- Closes the rear of a fan motor and carries its rear bearing and brush gear.
- Datum: the can's open rim, with plus pointing into the can. The motor's rear must end at -10.
- Can: bore 72.2 mm, outside 76.2. Notches in its rim are 2 deep, 23.4 wide at 0° and 180°, 10.4 wide at 90° and 270°. At 0° the middle 18 mm is cut 14.4 deep, for the lead block.
- Bearing 22 × 7 from -6.4 to +0.6; it must slide. Behind it a wave washer needs 1.6 mm and pushes with up to 90 N.
- The shaft ends at -9, and a tool must reach it from outside during assembly.
- Two M4 bolts at radius 29.5, 0° and 180°. Their 7 mm hexagon nuts press on the outside at 0 with 600 N each.
- Brush card on the inner face: four 3 mm rivets at (-9.5, ±29.5) and (9.5, ±28.5), and 10 mm air holes at (-22, ±13).
- Damp air. Our press can't hold a bearing fit.
- Yearly need: 100,000.

The bolts decide the material. Each pulls 7.6 mm inside the can's wall, so the plate carries 600 × 7.6 = 4,560 N mm. Across the bolt hole 36.6 mm of 2 mm sheet is left, which gives 187 MPa. Soft drawing steel could yield at that; S355 doesn't.

The plate is blanked, its pocket drawn outward, then trimmed, pierced, bored and zinc plated. The pocket goes down 10 mm, enough for the bearing and the washer's 1.6 mm. It is drawn at 21.8 mm and bored to 22.03, which the zinc closes to a sliding fit. A 16 mm hole in its floor lets an anvil reach the shaft and leaves a ledge for the washer.

The round edge is 71.9 mm across and centres in the can with 0.3 mm of play. Four ears reach out to the can's outside and rest in its notches. They set the depth and stop the plate turning. The wide pair lies beside the bolts, where the force is. At 0° the lead block's notch leaves only the ear's ends to rest on the can, 2.5 mm each, centred 10.25 mm to either side of the bolt. This bends the sheet crosswise too: 300 × 10.25 = 3,075 N mm on the 18.7 mm left between pocket and edge, or 247 MPa. S355 bears that as well.

The model, in FreeCAD:

```python
"""End plate; z runs from its rear face into the can, whose rim is at z = 10."""

import math

import FreeCAD as App
import Part
from FreeCAD import Vector

CAN_D = 76.2
SHEET = 2
BEARING_D = 22
POCKET_D = 21.8
POCKET_HOLE = 16
POCKET_CORNER = 2
REAR_POCKET = 10
SEAT_D = BEARING_D + 0.03  # the zinc closes it to the middle of H7; bored, not sized in the die
EARS = {0: 23, 90: 10, 180: 23, 270: 10}
PILOT_PLAY = 0.3
BOLT_R = 29.5
BOLT_HOLE = 4.5
RIVET_HOLE = 3.1
VENT_D = 10
REAR_VENTS = [(-22, 13), (-22, -13)]
BORE_R = CAN_D / 2 - SHEET
PLATE_Z = SHEET + REAR_POCKET
RIM_Z = PLATE_Z - SHEET
BOLTS = [(BOLT_R, 0), (-BOLT_R, 0)]
CARD_RIVETS = [(x, side * y) for x, y in ((-9.5, 29.5), (9.5, 28.5)) for side in (1, -1)]  # they fit only with the vents in line


def plate_section(radius=CAN_D / 2):
    """Sheet with a bearing pocket, from the axis out to the rim."""
    r = POCKET_D / 2
    wall = r + SHEET
    bend = POCKET_CORNER + SHEET
    k = 1 - math.sqrt(0.5)

    def line(*ends):
        return Part.LineSegment(*[Vector(x, 0, z) for x, z in ends]).toShape()

    def arc(*points):
        return Part.Arc(*[Vector(x, 0, z) for x, z in points]).toShape()

    return Part.Face(Part.Wire([
        line((0, 0), (wall - bend, 0)),
        arc((wall - bend, 0), (wall - k * bend, k * bend), (wall, bend)),
        line((wall, bend), (wall, RIM_Z - POCKET_CORNER)),
        arc(
            (wall, RIM_Z - POCKET_CORNER),
            (wall + k * POCKET_CORNER, RIM_Z - k * POCKET_CORNER),
            (wall + POCKET_CORNER, RIM_Z),
        ),
        line((wall + POCKET_CORNER, RIM_Z), (radius, RIM_Z)),
        line((radius, RIM_Z), (radius, PLATE_Z)),
        line((radius, PLATE_Z), (r + bend, PLATE_Z)),
        arc((r + bend, PLATE_Z), (r + k * bend, PLATE_Z - k * bend), (r, PLATE_Z - bend)),
        line((r, PLATE_Z - bend), (r, SHEET)),
        line((r, SHEET), (0, SHEET)),
        line((0, SHEET), (0, 0)),
    ]))


PLATE_HOLES = [(BOLT_HOLE, BOLTS), (VENT_D, REAR_VENTS), (RIVET_HOLE, CARD_RIVETS)]
AXIS = Vector(0, 0, 1)

outline = Part.makeCylinder(BORE_R - PILOT_PLAY / 2, PLATE_Z)
ears = []
for angle, width in EARS.items():
    ear = Part.makeBox(4 * SHEET, width, PLATE_Z, Vector(BORE_R - 2 * SHEET, -width / 2, 0))
    ears.append(ear.rotated(Vector(), AXIS, angle))
outline = outline.multiFuse(ears).removeSplitter()

# turned by 45 degrees, so that the seam of the rim falls between the ears
plate = plate_section().revolve(Vector(), AXIS, 360).rotated(Vector(), AXIS, 45)
plate = plate.common(outline)
plate = plate.cut(Part.makeCylinder(POCKET_HOLE / 2, PLATE_Z))
for d, places in PLATE_HOLES:
    for x, y in places:
        plate = plate.cut(Part.makeCylinder(d / 2, PLATE_Z, Vector(x, y, 0)))
plate = plate.cut(Part.makeCylinder(SEAT_D / 2, PLATE_Z - SHEET, Vector(0, 0, SHEET)))

result = plate.removeSplitter()
Part.show(result)
```
